Design the fixed body of a battery selector switch for boats; 100,000 a year. Heights are from its back face.

- Mounting: four M5 screws on a 55 mm square, or behind a panel with a 52 mm hole. Room: 80 x 80 mm.
- A terminal plate shuts the contact chamber at 27 mm, with a 52 x 1.5 mm O-ring and four 2.9 x 13 mm screws at 23.5 mm radius, -15, 80, 147 and -113° from the top, anticlockwise seen from the front.
- Inside turns a 39.8 mm disc, front at 43.5 mm, on a 12 mm shaft with a 12 x 1.5 mm O-ring. It thrusts up to 165 N forward through an 18 x 0.5 mm washer.
- The knob starts at 48 mm, its socket at 56.4. Two sprung 8 mm balls in it, 14 mm from the axis, must find four positions on this part.
- A 48.4 mm dial film lies round the knob.
- Three 14 mm cables may leave on any side; slide-in panels and a flush 2 mm back cover close the rest.

Chamber, bearing, detent and mounting all hang on one axis, so I make them in one moulding of flame-retardant PA6-GF30. At this volume the mould should open straight along the shaft, without slides. The 44.5 mm cable openings and the panel grooves therefore run out at the back.

The body is 69 mm square with walls of about 2.3 mm. Corner legs, cored to 8.2 mm, carry the M5 screws on 3 mm floors. A 51.8 mm boss enters the panel hole.

The hub's bore is 12.25 mm at the chamber end and drafted. The O-ring's gland leaves 1.2 mm beside the shaft, a squeeze of 20%, and opens into the chamber, where the thrust washer closes it.

Round the hub stands a 2.6 mm wide crown cam with four valleys. Its flanks meet in rounded crests, so the balls drive the knob to a position. Keyhole notches mark the middle of each edge.

The model, in FreeCAD:

```python
"""Housing."""

import FreeCAD as App
import Part
from FreeCAD import Vector
from math import cos, radians, sin, tan

DRAFT = 0.6
WALL = 2.3
PLAY = 0.15
CLOSE = 0.1
ROOT_R = 0.5
BODY, CORNER_R, SIDE_DRAFT, EDGE_R, FACE_Z = 69, 7, 2.2, 1.2, 41
SLOPE = [(23.6, FACE_Z), (31, 36.8), (38, 29.6), (48, 24.4)]  # the face along a diagonal: distance from the axis, level
BEVEL = [(0, 37.5), (7, 37), (14, 32.6), (21, 27.8), (28, 25), (35, 24.7)]  # its lower edge: distance along a side, level
BEVEL_RISE = 1.4  # for each mm inward
RING_R, RING_RISE, BOSS_D, BOSS_Z = 28.5, 0.3, 51.8, 47.2  # the boss passes a 52 mm panel hole
DIAL_D = 48.4
DIAL_Z = 46
FIX_PITCH, FIX_D, COUNTERBORE_D, COUNTERBORE_Z = 55, 5.5, 9.6, 21  # M5 clearance holes, ISO 273
NOTCH_AT, NOTCH_D, NOTCH_W, NOTCH_Z, NOTCH_FLOOR = 31.2, 5.2, 3.8, 29, 1.7
BEAD_D, BEAD_AT, BEAD_Z = 1.4, (32.3, 2.2), 36.5  # at the notches' mouths
WINDOW_W = 44.5
WINDOW_Z = 19.5
WINDOW_RISE = 4.5
WINDOW_R = 2.5
LIP, GROOVE_AT, TONGUE, TONGUE_Z = 1.2, 31.1, 1.4, 16  # grooves for the side panels
LEG_D, LEG_BORE, LEG_BORE_Z = 12.4, 8.2, 18
COVER_T = 2
CHAMBER_R, PLATE_Z, CEILING_Z = 25.6, 27, 44
HUB_D, HUB_BORE, HUB_Z, HUB_ROOT = 16, 12.25, 56, 1.5
PILOT_D = 2.4
SCREW_BOSS = 6
SCREW_R, SCREW_ANGLES = 23.5, (-15, 80, 147, -113)  # uneven, so that the plate fits one way only
BALL_D = 8
DETENT_R = 14
CAM_W = 2.6
CAM_Z = 46.3
CREST_R = 1
CAM = [(0, 0), (15, 2.4), (30, 4.4), (45, 6.1)]  # degrees from a position, rise: it flattens as the spring's force grows
SHAFT_D = 12
THRUST_T = 0.5
GLAND_DEPTH = 1.2
GLAND_W = 2.1
HALF = BODY / 2
CARRIER_Z = CEILING_Z - THRUST_T
CREST_Z = CAM_Z + CAM[-1][1]
SCREW_SPOTS = [
    Vector(-SCREW_R * sin(radians(angle)), SCREW_R * cos(radians(angle)), 0) for angle in SCREW_ANGLES
]
SIDES = (0, 90, 180, 270)
DIAGONALS = (45, 135, 225, 315)
FIX_SPOTS = [Vector(x, y, 0) for x in (-FIX_PITCH / 2, FIX_PITCH / 2) for y in (-FIX_PITCH / 2, FIX_PITCH / 2)]


def copies(part, spots):
    """The part repeated at each of the spots."""
    return [part.translated(spot) for spot in spots]


def turned(part, angles):
    """The part repeated about the axis, at each of the angles."""
    return [part.rotated(Vector(0, 0, 0), Vector(0, 0, 1), angle) for angle in angles]


def lean(height, angle=DRAFT):
    return abs(height) * tan(radians(angle))


def both_sides(points):
    return [(-a, b) for a, b in points[:0:-1]] + points


def post(d, z0, z1, draft=DRAFT):
    """A round post or core pin, d across at z0, that narrows toward z1."""
    height = z1 - z0
    return Part.makeCone(d / 2, d / 2 - lean(height, draft), abs(height), Vector(0, 0, z0), Vector(0, 0, height))


def round_top(part, r):
    """The part with the rim of its top face rounded."""
    top = max(part.Faces, key=lambda face: face.CenterOfMass.z)
    return part.makeFillet(r, top.Edges)


def revolved(points):
    """A profile, given as distances from the axis and levels, turned about the axis."""
    outline = Part.makePolygon([Vector(x, 0, z) for x, z in points + points[:1]])
    return Part.Face(outline).revolve(Vector(0, 0, 0), Vector(0, 0, 1), 360)


def ring(r, width, z0, z1):
    """A round rib or groove about the axis, so wide at z1, that widens toward z0."""
    root = width / 2 + lean(z1 - z0)
    return revolved([(r - root, z0), (r + root, z0), (r + width / 2, z1), (r - width / 2, z1)])


def rectangle(x0, x1, y0, y1, z):
    corners = [(x0, y0), (x1, y0), (x1, y1), (x0, y1), (x0, y0)]
    return Part.makePolygon([Vector(x, y, z) for x, y in corners])


def block(at, length, width, z0, z1):
    """A rectangular core, its middle so far from the axis, that widens toward z1."""
    sections = []
    for z in (z0, z1):
        x, y = length / 2 + lean(z - z0), width / 2 + lean(z - z0)
        sections.append(rectangle(at - x, at + x, -y, y, z))
    return Part.makeLoft(sections, True, True)


def rounded_square(r, z):
    """A square outline with corners of radius r about the housing's corner centres."""
    c = HALF - CORNER_R
    arcs = [
        Part.makeCircle(r, Vector(x, y, z), Vector(0, 0, 1), start, start + 90)
        for x, y, start in ((c, c, 0), (-c, c, 90), (-c, -c, 180), (c, -c, 270))
    ]
    edges = []
    for arc, following in zip(arcs, arcs[1:] + arcs[:1]):
        side = Part.makeLine(arc.valueAt(arc.LastParameter), following.valueAt(following.FirstParameter))
        edges += [arc, side]
    return Part.Wire(edges)


def drafted_square(inset, top):
    """The housing's outline, inset by so much, from the back face up."""
    sections = [rounded_square(CORNER_R - inset - lean(z, SIDE_DRAFT), z) for z in (0, top)]
    return Part.makeLoft(sections, True, True)


def area_above(curve):
    """The upright face between a curve and the level of the boss."""
    a, b = curve.StartPoint, curve.EndPoint
    lines = Part.makePolygon([b, Vector(b.x, b.y, BOSS_Z), Vector(a.x, a.y, BOSS_Z), a])
    return Part.Face(Part.Wire([curve.toShape()] + lines.Edges))


def shoulders(inset):
    """The square body: its face is high at the middle of each side and falls to the corners."""
    fall = Part.BSplineCurve()
    fall.interpolate(
        Points=[Vector(u - inset / 2, -HALF, z - inset) for u, z in SLOPE],
        InitialTangent=Vector(1, 0, 0),
        FinalTangent=Vector(4, 0, -1),
    )
    scoop = area_above(fall).extrude(Vector(0, BODY, 0))
    return drafted_square(inset, FACE_Z - inset).cut(turned(scoop, DIAGONALS))


def window():
    """The arched cable opening in the lower side."""
    x, z = WINDOW_W / 2, WINDOW_Z
    left, right = Vector(lean(z) - x, -GROOVE_AT, z), Vector(x - lean(z), -GROOVE_AT, z)
    arch = Part.Arc(left, Vector(0, -GROOVE_AT, z + WINDOW_RISE), right).toShape()
    lines = Part.makePolygon([right, Vector(x, -GROOVE_AT, 0), Vector(-x, -GROOVE_AT, 0), left])
    opening = Part.Face(Part.Wire([arch] + lines.Edges)).extrude(Vector(0, -CORNER_R, 0))
    corners = [e for e in opening.Edges if abs(e.CenterOfMass.z - z) < CLOSE]
    return opening.makeFillet(WINDOW_R, corners)


def slab(inside, outside, width, top):
    """A strip along the lower side: its outer face is parallel to the housing's, the others have draft."""
    sections = []
    for z in (0, top):
        x, near, far = width / 2 - lean(z), inside + lean(z), outside - lean(z, SIDE_DRAFT)
        sections.append(rectangle(-x, x, -far, -near, z))
    return Part.makeLoft(sections, True, True)


def detent_cam():
    """A grooved crown with a valley for each position. Its flanks meet in crests, so the knob runs on or back when it is let go."""
    sections = []
    for angle, rise in CAM:
        section = Part.Wire([Part.makeCircle(BALL_D / 2 + PLAY)])
        section.rotate(Vector(0, 0, 0), Vector(1, 0, 0), 90)
        section.translate(Vector(DETENT_R, 0, CAM_Z + rise + BALL_D / 2 + PLAY))
        section.rotate(Vector(0, 0, 0), Vector(0, 0, 1), angle)
        sections.append(section)
    flank = Part.makeLoft(sections, True, False, False, 8)
    flanks = flank.fuse(flank.mirror(Vector(0, 0, 0), Vector(0, 1, 0)))
    cam = ring(DETENT_R, CAM_W, DIAL_Z, CREST_Z + CREST_R).cut(turned(flanks, SIDES))
    crests = [
        e for e in cam.Edges if e.Length < 2 * CAM_W and abs(e.discretize(3)[1].z - CREST_Z) < CLOSE
    ]
    return cam.makeFillet(CREST_R, crests)


def on_rim(edge):
    points = edge.discretize(3)
    return all(p.z > WINDOW_Z and max(abs(p.x), abs(p.y)) > NOTCH_AT for p in points)


def housing_outside():
    """The housing before it is cored out from behind."""
    body = shoulders(0)
    body = body.makeFillet(EDGE_R, [e for e in body.Edges if on_rim(e)])

    arch = Part.BSplineCurve()
    arch.interpolate(Points=[Vector(x, -HALF, z - BEVEL_RISE) for x, z in both_sides(BEVEL)])
    bevel = area_above(arch).extrude(Vector(0, 1, BEVEL_RISE) * (2 * CORNER_R))

    bead = round_top(post(BEAD_D, NOTCH_Z, BEAD_Z), ROOT_R)
    beads = []
    for y in (BEAD_AT[1], -BEAD_AT[1]):
        beads += turned(bead.translated(Vector(BEAD_AT[0], y, 0)), SIDES)

    # ring, boss and the dial's recess
    boss_points = [
        (0, NOTCH_Z),
        (RING_R + lean(FACE_Z - NOTCH_Z), NOTCH_Z),
        (RING_R, FACE_Z - RING_RISE / 2),
        (BOSS_D / 2, FACE_Z + RING_RISE),
        (BOSS_D / 2 - lean(BOSS_Z - FACE_Z), BOSS_Z),
        (DIAL_D / 2 + PLAY, BOSS_Z),
        (DIAL_D / 2 + PLAY, DIAL_Z),
        (0, DIAL_Z),
    ]
    boss = revolved(boss_points)
    boss_edges = [
        e
        for e in boss.Edges
        if isinstance(e.Curve, Part.Circle) and e.Curve.Radius > CHAMBER_R and e.Curve.Center.z > NOTCH_Z + 1
    ]
    boss = boss.makeFillet(ROOT_R, boss_edges)

    # keyhole notches
    notch = post(NOTCH_D, NOTCH_Z, BOSS_Z, -DRAFT).translated(Vector(NOTCH_AT, 0, 0))
    notch = notch.fuse(block(NOTCH_AT + NOTCH_D / 2, NOTCH_D, NOTCH_W, NOTCH_Z, BOSS_Z)).removeSplitter()

    return (
        body.cut(turned(bevel, SIDES))
        .fuse(boss)
        .fuse(post(HUB_D, DIAL_Z, HUB_Z))
        .fuse(post(HUB_D + 2 * HUB_ROOT, DIAL_Z, DIAL_Z + 2 * HUB_ROOT, 45))  # under the knob
        .fuse(detent_cam())
        .cut(copies(post(COUNTERBORE_D, COUNTERBORE_Z, FACE_Z, -DRAFT), FIX_SPOTS))
        .cut(turned(notch, SIDES))
        .fuse(beads)
    )


# the room round chamber, legs and notches
notch_wall = block(
    NOTCH_AT,
    NOTCH_D + WALL,
    NOTCH_W + 2 * WALL,
    NOTCH_Z - NOTCH_FLOOR,
    NOTCH_Z - NOTCH_FLOOR + FACE_Z - PLATE_Z,
)
gallery = (
    shoulders(WALL)
    .cut(post(2 * (RING_R - PLAY), PLATE_Z, FACE_Z, -DRAFT))
    .cut(copies(post(LEG_D, 0, FACE_Z, -2 * DRAFT), FIX_SPOTS))
    .cut(turned(notch_wall, SIDES))
)

# the contact chamber and its screw bosses
chamber = (
    post(2 * CHAMBER_R, PLATE_Z, FACE_Z - WALL)
    .fuse(round_top(post(BOSS_D - 2 * WALL, FACE_Z - WALL, CEILING_Z), 2 * ROOT_R))
    .cut(copies(post(SCREW_BOSS, PLATE_Z, CEILING_Z, -DRAFT), SCREW_SPOTS))
)

housing = (
    housing_outside()
    .cut(gallery)
    .cut(chamber)
    .cut(drafted_square(LIP, COVER_T))
    .cut(turned(window(), SIDES))
    .cut(turned(slab(GROOVE_AT, HALF - LIP, WINDOW_W + 2 * TONGUE, TONGUE_Z), SIDES))
    .cut(copies(post(LEG_BORE, COVER_T, LEG_BORE_Z), FIX_SPOTS))
    .cut(copies(post(FIX_D, COUNTERBORE_Z, LEG_BORE_Z, -DRAFT), FIX_SPOTS))
    .cut(copies(post(PILOT_D, PLATE_Z, CEILING_Z), SCREW_SPOTS))
    .cut(post(HUB_BORE, CARRIER_Z, HUB_Z))
    .cut(Part.makeCylinder(SHAFT_D / 2 + GLAND_DEPTH, GLAND_W, Vector(0, 0, CEILING_Z)))
    .removeSplitter()
)

result = housing
Part.show(result)
```
